Two of these face each other in the gripper of a classroom robot arm, one turned half round about the gripper's axis. Datum: that axis, and the forearm's front face at x = 0, x forward.

- Pinion on the axis: 12 teeth, module 1, 20°, from x = 0 to 4.2. Its hub and screw, up to 7.4 mm across, reach x = 6.8.
- Guide, 22 mm long across the arm: a channel from x = 0 to 5.65, widening to 7.15 where the distance from the axis is 10.55 to 12.45 mm. Its lip ends at x = 9.1 and spans 9 to 14.5 mm from the axis.
- A groove in the front face, 1.8 mm deep and 10.65 to 12.45 mm from the axis, ends 7.5 mm from the middle on the opening side. It is there to stop the jaw.
- Travel 14 mm each, from touching at the middle.
- Holds blocks up to 25 mm wide and 17 g with 4 N; a stalled drive gives 8.3 N.
- 200 a year.

One piece has to be finger, rack and slide. It is PLA, filament printed on its lower edge, so the layers run along the finger and the rack's teeth face up.

The rack's pitch line lies 6 mm from the axis. A flange runs under the guide's lip with 0.15 mm of play a side. The rack extends 18.5 mm past the gripping face, so that with the jaw fully open about 15 mm is still in the guide. Over that length the play lets the finger splay by atan(0.3/15.5) = 1.1°. The gripping face therefore toes in by 1°, and comes roughly parallel under load.

The finger reaches x = 34 and is 9 mm thick. Notches clear the lips, with bevels that lead it back onto them after opening wide. A recess clears the pinion's hub. A small lug on the rack's back meets the end of the groove at 14 mm.

The model, in build123d:

```python
"""Jaw. Here x runs back from the forearm's front face, so the finger lies at negative x. The gripping face's tip lies on z = 0, and the rack runs below the gripper's axis."""

import math
from build123d import *

SLIDE = 0.3  # between printed faces that pass each other
GUIDE = 0.15  # a side, in the racks' guides
MODULE, PRESSURE, THINNED = 1, 20, 0.12
PITCH = math.pi * MODULE
DEDENDUM = 1.25 * MODULE
STUB = 0.8 * MODULE
GRIP_PINION_TEETH = 12
GRIP_HUB_D = 7.4
RACK_LINE = GRIP_PINION_TEETH * MODULE / 2
SIDE = 11
PLATE_T = 3.5
INSIDE = SIDE - PLATE_T
LIP_X, FLANGE_X, RACK_X, TEETH_X, JAW_X = -9.1, -7, -5.5, -4.3, -4.7
RACK_BACK, FLANGE_Y, HOOK_Y = 12.3, 10.7, 9
LUG_X, LUG_H, LUG_L = 1.5, 1.5, 2.5  # end stop
JAW_T, JAW_TIP, JAW_SHOULDER, JAW_BEVEL = 9, -34, -27.5, 1.5
RACK_EDGE = 0.5
NOTCH_BEVEL = 1
JAW_TOE = 1  # degrees; a grip splays the jaws by as much in their guides
GUSSET_X, GUSSET_T = -2.3, 1.7
RACK_L, JAW_OPEN, JAW_STROKE = 18.5, 7.5, 14


def level(z):
    return Plane.XY.offset(z)


def span(x0, x1, y0, y1):
    """A rectangle between limits."""
    with BuildSketch(mode=Mode.PRIVATE) as sketch:
        with Locations(((x0 + x1) / 2, (y0 + y1) / 2)):
            Rectangle(abs(x1 - x0), abs(y1 - y0))
    return sketch.sketch


def outline(points, radii=()):
    """A polygon, its corners rounded."""
    with BuildSketch(mode=Mode.PRIVATE) as sketch:
        with BuildLine():
            Polyline(*points, close=True)
        make_face()
        for point, radius in zip(points, radii):
            if radius:
                fillet(sketch.vertices().sort_by_distance(point)[0], radius)
    face = sketch.face()
    return face if face.normal_at().Z > 0 else -face


def face_at(part, z):
    return part.faces().filter_by(Plane.XY).filter_by_position(Axis.Z, z - 0.01, z + 0.01).sort_by(SortBy.AREA)[-1]


def outer_edges(part, z):
    return face_at(part, z).outer_wire().edges()


tips, notch, neck = RACK_LINE - STUB, LIP_X - SLIDE, HOOK_Y - SLIDE
toe = lambda x: (x - JAW_TIP) * math.tan(math.radians(JAW_TOE))
with BuildPart() as jaw:
    with BuildSketch():
        with BuildLine():
            ThreePointArc((JAW_SHOULDER, RACK_BACK), (JAW_TIP, 0), (JAW_SHOULDER, -RACK_BACK))
            Polyline((JAW_SHOULDER, -RACK_BACK), (notch, -RACK_BACK), (notch, -neck), (JAW_X, -neck), (JAW_X, neck), (notch, neck), (notch, RACK_BACK), (JAW_SHOULDER, RACK_BACK))
        make_face()
    extrude(amount=JAW_T, dir=(0, 0, 1))
    chamfer(jaw.edges().group_by(Axis.Z)[-1].filter_by_position(Axis.X, JAW_TIP - 1, notch - 1), JAW_BEVEL)
    with BuildSketch(Plane.XZ):  # toe-in
        add(outline([(JAW_TIP, 0), (0, 0), (0, toe(0))]))
    extrude(amount=RACK_BACK, both=True, mode=Mode.SUBTRACT)

    # The wide-open jaw stands clear of the lips; bevelled notches lead it back onto them, and past the other rack
    with BuildSketch(Plane.XZ.offset(-RACK_BACK), Plane.XZ.offset(neck)):
        add(outline([(notch - JAW_BEVEL - toe(notch), 0), (notch, 0), (notch, JAW_BEVEL + toe(notch))]))
        add(outline([(notch - JAW_BEVEL - NOTCH_BEVEL, JAW_T), (notch, JAW_T), (notch, JAW_T - JAW_BEVEL - NOTCH_BEVEL)]))
    extrude(amount=RACK_BACK - neck, mode=Mode.SUBTRACT)
    with BuildSketch(Plane.YZ.offset(notch)):
        add(outline([(neck - JAW_BEVEL - toe(notch), 0), (neck, 0), (neck, JAW_BEVEL + toe(notch))]))
        add(outline([(neck - NOTCH_BEVEL, JAW_T), (neck, JAW_T), (neck, JAW_T - NOTCH_BEVEL)]))
    extrude(amount=JAW_X - notch, mode=Mode.SUBTRACT)
    with BuildSketch(Plane.XZ.offset(-neck)):
        add(outline([(JAW_X - JAW_BEVEL, 0), (JAW_X, 0), (JAW_X, JAW_BEVEL)]))
    extrude(amount=neck, mode=Mode.SUBTRACT)

    with BuildSketch(level(-RACK_L)):  # rack, with the flange that runs under the lip
        add(outline([(-GUIDE, -tips), (TEETH_X, -tips), (TEETH_X, -HOOK_Y), (RACK_X, -HOOK_Y), (RACK_X, -FLANGE_Y), (FLANGE_X, -FLANGE_Y), (FLANGE_X, -RACK_BACK), (-GUIDE, -RACK_BACK)]))
    extrude(amount=RACK_L + JAW_T)
    chamfer(outer_edges(jaw, -RACK_L), RACK_EDGE)
    with BuildSketch(level(toe(RACK_X))):
        add(span(RACK_X, TEETH_X, -HOOK_Y, -tips))
    extrude(amount=JAW_T - toe(RACK_X))
    with BuildSketch(level(JAW_T - GUSSET_T)):
        add(outline([(JAW_X, -tips), (GUSSET_X, -tips), (JAW_X, tips)]))
    extrude(amount=GUSSET_T)
    gap, lean = PITCH / 4 + THINNED / 2, math.tan(math.radians(PRESSURE))
    tooth_gap = outline([(-tips, -gap - STUB * lean), (-tips, gap + STUB * lean), (-RACK_LINE - DEDENDUM, gap - DEDENDUM * lean), (-RACK_LINE - DEDENDUM, DEDENDUM * lean - gap)])
    with BuildSketch(Plane.YZ.offset(JAW_X)):
        with Locations(*[(0, k * PITCH - JAW_OPEN) for k in range(-3, 5)]):
            add(tooth_gap)
    extrude(amount=-JAW_X, mode=Mode.SUBTRACT)
    with BuildSketch(Plane.YZ.offset(JAW_X)):  # room for the pinion's hub and screw
        add(outline([(-GRIP_HUB_D / 2 - SLIDE, 0), (GRIP_HUB_D, 0), (GRIP_HUB_D / 2 - SLIDE, GRIP_HUB_D / 2 + SLIDE), (-GRIP_HUB_D / 2 - SLIDE, GRIP_HUB_D / 2 + SLIDE)]))
    extrude(amount=-2.7, mode=Mode.SUBTRACT)
    with BuildSketch(level(INSIDE - JAW_STROKE)):  # stop lug
        add(span(-GUIDE, LUG_X, -RACK_BACK, LUG_H - RACK_BACK))
    extrude(amount=-LUG_L)

result = jaw.part
```
